Datum: shoulder axis at mid-width; y left, z toward the elbow axis at z = 340 mm. All in mm.

- Links a robot's shoulder and elbow and holds both motors.
- Shoulder, between cheeks at y = ±57: reducer Ø138 on y = 46, body Ø113, twelve M5 on Ø125. Motor pilot Ø70 on y = 20, four M6 on Ø90. Journal Ø136, sunk 8 deep from y = -55, six M4 on Ø124.
- Elbow, 124 wide, enters from the right: reducer Ø115 on y = 75, body Ø90, twelve M4 on Ø102. Its motor, 60 square, lies 180 below, belt on the left.
- A separate right cheek bolts on at y = -42 with four M6 and two Ø6 dowels between z = 113 and 176; cables cross there.
- Left cover joins at y = 95.
- Swings 135° forward, 100° back, over a dome 99 below the axis and 53 in radius.
- Peak 304 N m. Dusty.
- 1,200 a year.

Two motor rooms joined by a cable passage make a hollow, undercut shape, so I sand-cast it in A356 round a core and machine the seats.

The general wall is 5 mm. At the neck, a box of about 84 x 110 mm, 304 N m gives roughly 6 MPa, so stiffness and casting set the wall.

Only the left fork cheek is cast on. Above z = 104 the right side ends at y = -42, which lets the elbow slide in before the loose cheek closes the fork. The cast cheek's inner face is at y = 65, 3 mm clear of the elbow.

The neck bows backward: its front is 25 mm from the axis plane and its back 65. With 65 mm in front it would strike the dome at 135° forward.

Reducer, motor and journal seats share the shoulder axis, so the motor drives its reducer directly. The elbow motor lies across the bridge under the fork, and its plate's pad is milled with room for tensioning the belt.

CAD program (build123d, mm):

```python
"""Upper arm."""

import math
from collections import namedtuple
from functools import cache
from build123d import *

ARM_L = 340
PITCH = {2.5: 0.45, 3: 0.5, 4: 0.7, 5: 0.8, 6: 1.0, 12: 1.75}
WALL = 5
LEAD_IN = 0.5
PLAY = 0.04
GASKET_T = 0.5
UP, DOWN = (Align.CENTER, Align.CENTER, Align.MIN), (Align.CENTER, Align.CENTER, Align.MAX)
FLIP, HALF_TURN = Rot(180, 0, 0), Rot(0, 0, 180)
Bore = namedtuple("Bore", "at d depth lead", defaults=[0])
Recess = namedtuple("Recess", "at w h r depth")
Holes = namedtuple("Holes", "spots d depth")
Screws = namedtuple("Screws", "spots m length grip")  # spots lie on the tapped face; the heads bear grip above it


def under(x, y, z):
    return Pos(x, y, z) * FLIP


def left(x, y, z):
    return Pos(x, y, z) * Rot(-90, 0, 0)


def right(x, y, z):
    return Pos(x, y, z) * Rot(90, 0, 0)


def front(x, y, z):
    return Pos(x, y, z) * Rot(0, 90, 0)


def polar(radius, degrees):
    return radius * math.cos(math.radians(degrees)), radius * math.sin(math.radians(degrees))


def ring(at, pcd, count, start=0):
    return [at * Pos(*polar(pcd / 2, start + 360 * k / count)) for k in range(count)]


def pairs(*points):
    """Each point and its mirror image across the first axis' zero."""
    return [(s * a, b) for a, b in points for s in ((1, -1) if a else (1,))]


def raised(spots, height):
    return [spot * Pos(0, 0, height) for spot in spots]


def zero_marks(*spots, depth=1):
    """Flat-bottomed dots on both sides of a joint, which stand in line in the zero pose."""
    return Holes([spot * Pos(0, 0, 1) for spot in spots], 2, depth + 1)


def thread_depth(screws):
    return screws.length - screws.grip + 2 * PITCH[screws.m]


def drill_depth(screws):
    return thread_depth(screws) + 2 * PITCH[screws.m]


Motor = namedtuple("Motor", "watts torque frame flange pilot pcd m shaft shaft_l key stator brake_d brake_l encoder_d encoder_l outlet", defaults=["side"])
M750 = Motor(750, 2.39, 80, 8, 70, 90, 6, 19, 35, 6, 64, 68, 34, 50, 22)
M400 = Motor(400, 1.27, 60, 6, 50, 70, 4, 14, 30, 5, 58, 50, 32, 44, 20)
Reducer = namedtuple("Reducer", "ratio od flange pcd n m body depth out_z out_d out_pcd out_angles out_m bore in_d in_z in_pcd in_n in_m skirt dowel")
TWELVE = tuple(range(15, 360, 30))
R2 = Reducer(80, 138, 11, 125, 12, 5, 113, 16, 26, 97, 72, TWELVE, 5, M750.shaft, 0, 0, 0, 0, 0, 0, 5)
R3 = Reducer(80, 115, 9, 102, 12, 4, 90, 27.5, 21, 76, 57, TWELVE, 4, 29, 42, -33.5, 35.5, 6, 3, 5, 4)
Belt = namedtuple("Belt", "pitch width teeth driven driver face neck")  # HTD; teeth of the belt and of both pulleys, their length, and where they begin behind the reducer's input end
B3 = Belt(5, 9, 100, 32, 24, 11, -5)


def pitch_radius(belt, teeth):
    return teeth * belt.pitch / (2 * math.pi)


def centres(belt):
    """The distance between the pulleys at which the belt is tight."""
    r1, r2, c = pitch_radius(belt, belt.driven), pitch_radius(belt, belt.driver), belt.teeth * belt.pitch / 3
    for _ in range(20):
        a = math.asin((r1 - r2) / c)
        c = (belt.teeth * belt.pitch - r1 * (math.pi + 2 * a) - r2 * (math.pi - 2 * a)) / (2 * math.cos(a))
    return c


def flange_ring(at, reducer):
    return ring(at, reducer.pcd, reducer.n, 180 / reducer.n)


def motor_spots(motor):
    """The holes in a motor's flange: four, or two on a diagonal if its sockets sit over a corner."""
    return [polar(motor.pcd / 2, a) for a in ((135, 315) if motor.outlet == "corner" else range(45, 360, 90))]


def motor_ring(at, motor):
    """The tapped holes that a motor at this place is screwed to."""
    return [at * under(x, y, 0) for x, y in motor_spots(motor)]


CHEEK_Y = 57
CHEEK_R = 75
HUB_LEFT, HUB_RIGHT, HUB_R, HUB_STEP, HUB_STEP_W = 46, -55, 74, 1.5, 6
REDUCER_2 = left(0, HUB_LEFT, 0)  # in the upper arm's frame
COVER_GRIP = 3 + GASKET_T
SUPPORT_WALL = 8
DOWEL_D = 6
DOWEL_L = 12
FORK_Y = 65
FOOT_Y = 42
ARM_SEAM = 95
ARM_TOP_R = 72
ARM_LEDGE_Z = 104
BRIDGE_Z = 198
ARM_CROWN = 3
ARM_ROWS = [(40, 56, 62, 54.5, 36, 16), (62, 39, 62, 54.5, 36, 16), (78, 27, 62, 54.5, 36, 16), (96, 22, 62, 55, 36, 16), (110, 22, 62, 68, 40, 16), (124, 24, 62, 93, 48, 16), (139, 28, 64, 119, 56, 16),
            (154, 29.5, 64, 125, 61, 16), (184, 33, 64, 125, 63, 17), (202, 44, 64, 125, 63, 18), (220, 60, 64, 125, 63, 19), (244, 66, 65, 125, 63, 20), (ARM_L, ARM_TOP_R, ARM_TOP_R, 125, 63, 21)]
GATE_FLAT = HUB_R + 0.4  # where the gate is milled off under the hub
FORK_BLEND, BRIDGE_FRONT_R, BRIDGE_BACK_R = 7, 22, 28
HUB_FACE = Bore(REDUCER_2 * Pos(0, 0, 10), R2.od + 3, 10)
SEAT_2 = Bore(REDUCER_2, R2.body + PLAY, R2.depth + 1.6, LEAD_IN)
SCREWS_2 = Screws(flange_ring(REDUCER_2, R2), R2.m, 20, R2.flange)
MOTOR_2 = left(0, 20, 0) * HALF_TURN
MOTOR_2_FACE = Bore(MOTOR_2 * under(0, 0, -2), 106, 2)
MOTOR_2_PILOT = Bore(REDUCER_2 * Pos(0, 0, -SEAT_2.depth), M750.pilot + PLAY, 11)
MOTOR_2_SCREWS = Screws(motor_ring(MOTOR_2, M750), M750.m, 16, M750.flange)
JOURNAL_2_OD = 136
JOURNAL_2_T = 8
JOURNAL_2 = right(0, HUB_RIGHT + JOURNAL_2_T, 0)
JOURNAL_2_SEAT = Bore(right(0, HUB_RIGHT, 0), JOURNAL_2_OD, JOURNAL_2_T, LEAD_IN)
JOURNAL_2_SCREWS = Screws(ring(JOURNAL_2, 124, 6), 4, 10, 3.5)
AXIS_3 = Pos(0, 0, ARM_L)
SEAT_3_Y = 75
REDUCER_3 = AXIS_3 * right(0, SEAT_3_Y, 0)
RELIEF_3 = Bore(AXIS_3 * right(0, FORK_Y, 0), R3.od + 2, SEAT_3_Y - FORK_Y)
SEAT_3 = Bore(REDUCER_3, R3.body + PLAY, 13, LEAD_IN)
SCREWS_3 = Screws(flange_ring(REDUCER_3, R3), R3.m, 16, R3.flange)
MOTOR_3_Y, MOTOR_3_ANGLE, PLATE_3_T = 85, 5.5, 4
MOTOR_3 = AXIS_3 * Rot(0, MOTOR_3_ANGLE, 0) * left(0, MOTOR_3_Y, -centres(B3)) * Rot(0, 0, 90)
PLATE_3_SPOTS = [(x, y) for x in (-45, -61) for y in (-16, 16)]
PLATE_3_SCREWS = Screws([MOTOR_3 * Pos(x, y) for x, y in PLATE_3_SPOTS], 5, 12, PLATE_3_T)
PLATE_3_PAD = Recess(MOTOR_3 * Pos(-50, 0, 4), 48, 61, 6.5, 4)
ARM_COVER_SPOTS = [*pairs((0, 399.5), (57, 357)), (56, 270), (-54.5, 270), (32, 204), (-52, 210), (17.5, 148), (-52.5, 150)]
ARM_COVER_SCREWS = Screws([left(x, ARM_SEAM, z) for x, z in ARM_COVER_SPOTS], 4, 10, COVER_GRIP)
SUPPORT_3_SCREWS = Screws([right(x, -FOOT_Y, z) for x, z in ((7, 113), (-45, 113), (10, 176), (-45, 176))], 6, 20, SUPPORT_WALL)
SUPPORT_3_DOWELS = [right(x, -FOOT_Y, 146) for x in (12, -48)]
ARM_WINDOW = right(-18, -FOOT_Y, 139)  # the harness leaves the neck for the right cheek
ARM_MARKS = zero_marks(front(HUB_R, CHEEK_Y - 6, 0), AXIS_3 * front(ARM_TOP_R - 1, FORK_Y + 4, 0))


def bore(*bores):
    add([bore_shape(b) for b in bores], mode=Mode.SUBTRACT)


def bore_shape(b):
    mouth = [(b.d / 2 + b.lead, 0), (b.d / 2, -b.lead)] if b.lead else [(b.d / 2, 0)]
    return turned([(0, 0), *mouth, (b.d / 2, -b.depth), (0, -b.depth)]).moved(b.at)


def recess(*recesses):
    add([Solid.extrude(pad_face(r.at, r.w, r.h, r.r), r.at.z_axis.direction * -r.depth) for r in recesses], mode=Mode.SUBTRACT)


def drilled(*sets):
    add([drill_shape(holes.d, holes.depth).moved(spot) for holes in sets for spot in holes.spots], mode=Mode.SUBTRACT)


def faced(*sets):
    bore(*(Bore(spot, faces.d, faces.depth) for faces in sets for spot in faces.spots))


def tapped(*sets):
    add([drill_shape(s.m - PITCH[s.m], drill_depth(s), s.m, thread_depth(s)).moved(spot) for s in sets for spot in s.spots], mode=Mode.SUBTRACT)


def drill_shape(d, depth, thread=0, threaded=0):
    mouth = [(thread / 2, 0), (thread / 2, -threaded), (d / 2, -threaded)] if thread else [(d / 2, 0)]
    return turned([(0, 0), *mouth, (d / 2, -depth), (0, -depth - 0.3 * d)])


def half_section(profile):
    return Face(Wire.make_polygon([(r, 0, z) for r, z in profile]))


def turned(profile):
    """The solid that a profile of (radius, z) sweeps about z."""
    return Solid.revolve(half_section(profile), 360, Axis.Z)


def pad_face(at, w, h, r):
    face = Face.make_rect(w, h)
    return face.fillet_2d(r, face.vertices()).moved(at)


def rounded_face(points, radii):
    """A flat polygon; radii gives each corner's radius, or 0."""
    face = Face(Wire.make_polygon(points))
    for point, r in zip(points, radii):
        if r:
            face = face.fillet_2d(r, [face.vertices().sort_by_distance(point)[0]])
    return face


def post(at, d, length, mode=Mode.ADD):
    """A round boss, or with SUBTRACT a round cut, from a place, or from each of a list, along its z."""
    with Locations(at):
        Cylinder(d / 2, abs(length), align=UP if length > 0 else DOWN, mode=mode)


def block(x, y, z, mode=Mode.ADD):
    with Locations((x[0], y[0], z[0])):
        Box(x[1] - x[0], y[1] - y[0], z[1] - z[0], align=Align.MIN, mode=mode)


def row_at(rows, x):
    """A section's sizes at x, on a curve through the rows that never overshoots them."""
    k = max(i for i, row in enumerate(rows[:-1]) if row[0] <= x or i == 0)

    def rate(i, j):
        return (rows[i + 1][j] - rows[i][j]) / (rows[i + 1][0] - rows[i][0])

    def slope(i, j):
        p, q = rate(max(i - 1, 0), j), rate(min(i, len(rows) - 2), j)
        return 2 * p * q / (p + q) if p * q > 0 else 0

    a, b = rows[k], rows[k + 1]
    h = b[0] - a[0]
    t = (x - a[0]) / h
    return [(1 + 2 * t) * (1 - t) ** 2 * a[j] + t * (1 - t) ** 2 * h * slope(k, j) + t * t * (3 - 2 * t) * b[j] + t * t * (t - 1) * h * slope(k + 1, j) for j in range(1, len(a))]


def hollowed(skin, room):
    with BuildPart() as shell:
        add(skin)
        add(room, mode=Mode.SUBTRACT)
    return shell.part


def arm_half(z, wall):
    """The left half of the arm's section, from the front round to the back: crowned faces, bevels and a flat side."""
    here, ahead = row_at(ARM_ROWS, z), row_at(ARM_ROWS, min(z + 1, ARM_L))
    f, b, w = (v - wall * math.hypot(1, n - v) for v, n in zip(here[:3], ahead))
    edge, drop = here[3] - wall / 3, here[4] - wall / 2
    fore, aft = ([(x + ARM_CROWN, 0), (x, edge), (x - 0.3 * drop, (edge + w) / 2), (x - drop, w)] for x in (f, b))
    return [Vector(x, y, z) for x, y in fore] + [Vector(-x, y, z) for x, y in aft[::-1]]


def arm_face(z, wall):
    a = arm_half(z, wall)
    b = [Vector(p.X, -p.Y, z) for p in a]
    arc, line = Edge.make_three_point_arc, Edge.make_line
    return Face(Wire([arc(b[1], a[0], a[1]), arc(*a[1:4]), line(a[3], a[4]), arc(*a[4:7]), arc(a[6], a[7], b[6]), arc(b[6], b[5], b[4]), line(b[4], b[3]), arc(b[3], b[2], b[1])]))


@cache
def arm_body(wall):
    """The arm with both covers: it bows backward over the hub, and ends round about axis 3."""
    with BuildPart() as body:
        loft([arm_face(z, wall) for z in range(ARM_ROWS[0][0], ARM_L + 1, 10)])
        fore = arm_face(ARM_L, wall).split(Plane.YZ, Keep.TOP)
        revolve(fore, Axis((0, 0, ARM_L), (0, -1, 0)), 180)
    return body.part


def arm_gap(wall):
    """Cut from the arm: the fork's gap over the rounded bridge, which blends into both cheeks."""
    z, y = BRIDGE_Z - wall, FORK_Y + 1.2 * wall
    points = [(x, -y, h) for x, h in [(-90, 150), (wall - 76, 150), (wall - 58, z), (20 - wall / 2, z), (45 - wall, 150), (90, 150), (90, 430), (-90, 430)]]
    gap = Solid.extrude(rounded_face(points, [0, 0, BRIDGE_BACK_R - wall, BRIDGE_FRONT_R - wall, 0, 0, 0, 0]), (0, 2 * y, 0))
    corners = [e for e in gap.edges() if abs(e.center().Y) > 1 and 151 < e.center().Z <= z]
    add(gap.fillet(FORK_BLEND + wall, corners), mode=Mode.SUBTRACT)


@cache
def upper_arm_skin():
    with BuildPart() as skin:
        add(arm_body(0))
        arm_gap(0)
        block((-90, 90), (ARM_SEAM, 130), (0, 430), Mode.SUBTRACT)
        block((-90, 90), (-130, -FOOT_Y), (ARM_LEDGE_Z, 430), Mode.SUBTRACT)
        post(left(0, HUB_LEFT, 0), 2 * CHEEK_R + 4, 60, Mode.SUBTRACT)  # room for the shoulder's cheeks
        post(right(0, HUB_RIGHT, 0), 2 * CHEEK_R + 4, 60, Mode.SUBTRACT)
        with Locations(left(0, 0, 0)):
            step = [(HUB_R - HUB_STEP - 0.2, HUB_RIGHT), (HUB_R - HUB_STEP, HUB_RIGHT + HUB_STEP_W), (HUB_R, HUB_RIGHT + HUB_STEP_W)]  # the ring beside the right cheek
            add(turned([(0, HUB_RIGHT), *step, (HUB_R + 1.2, 0), (HUB_R, HUB_LEFT), (0, HUB_LEFT)]))
        block((HUB_R - 8, HUB_R - 0.2), (HUB_LEFT - 6, CHEEK_Y - 2), (-5, 5))
    return skin.part


@cache
def upper_arm_room():
    with BuildPart() as room:
        add(arm_body(WALL))
        arm_gap(WALL)
        block((-90, 90), (ARM_SEAM + 6, 130), (0, 430), Mode.SUBTRACT)
        block((-90, 90), (-130, SUPPORT_WALL - FOOT_Y), (ARM_LEDGE_Z - 7, 430), Mode.SUBTRACT)
        post(left(0, HUB_LEFT - 28, 0), 2 * CHEEK_R + 16, 90, Mode.SUBTRACT)
        post(right(0, HUB_RIGHT + 18, 0), 2 * CHEEK_R + 16, 60, Mode.SUBTRACT)
        post(AXIS_3 * left(0, FORK_Y, 0), R3.od + 22, SEAT_3_Y + SEAT_3.depth - 1 - FORK_Y, Mode.SUBTRACT)
        extrude(pad_face(PLATE_3_PAD.at * Pos(-3, 0, -2), PLATE_3_PAD.w - 12, PLATE_3_PAD.h - 10, 8), -20, mode=Mode.SUBTRACT)
        post(raised(ARM_COVER_SCREWS.spots, 8), 12, -34, Mode.SUBTRACT)
        post(SUPPORT_3_SCREWS.spots + SUPPORT_3_DOWELS, 15, -21, Mode.SUBTRACT)
        extrude(pad_face(MOTOR_3 * Pos(0, 0, 15), M400.frame + 3, M400.frame + 1.5, 9), -26)
        post(MOTOR_3, 1.03 * M400.frame + 2, -30)
        extrude(pad_face(ARM_WINDOW * Pos(0, 0, 8), 36, 32, 12), -20)
        with Locations(left(0, 0, 0)):  # motor 2's room, its wall, and reducer 2's seat
            add(turned([(0, HUB_RIGHT - 8), (56, HUB_RIGHT - 8), (56, HUB_RIGHT + 20), (HUB_R - WALL, HUB_RIGHT + 26), (HUB_R - WALL, 12), (60, 18), (32, 18), (32, 31), (54, 31), (54, HUB_LEFT + 8), (0, HUB_LEFT + 8)]))
        post(AXIS_3 * left(0, FORK_Y - 6, 0), R3.body - 5, 34)
    return room.part


with BuildPart() as arm:
    add(hollowed(upper_arm_skin(), upper_arm_room()))
    bore(HUB_FACE, SEAT_2, MOTOR_2_FACE, MOTOR_2_PILOT, JOURNAL_2_SEAT, RELIEF_3, SEAT_3)
    recess(PLATE_3_PAD)
    block((-20, 20), (HUB_RIGHT, HUB_LEFT), (-HUB_R - 5, -GATE_FLAT), Mode.SUBTRACT)
    tapped(SCREWS_2, JOURNAL_2_SCREWS, SCREWS_3, PLATE_3_SCREWS, ARM_COVER_SCREWS, SUPPORT_3_SCREWS)
    post(raised(MOTOR_2_SCREWS.spots, 1), M750.m, -13, Mode.SUBTRACT)
    drilled(Holes(SUPPORT_3_DOWELS, DOWEL_D, DOWEL_L / 2 + 2))
    faced(ARM_MARKS)

result = arm.part
```
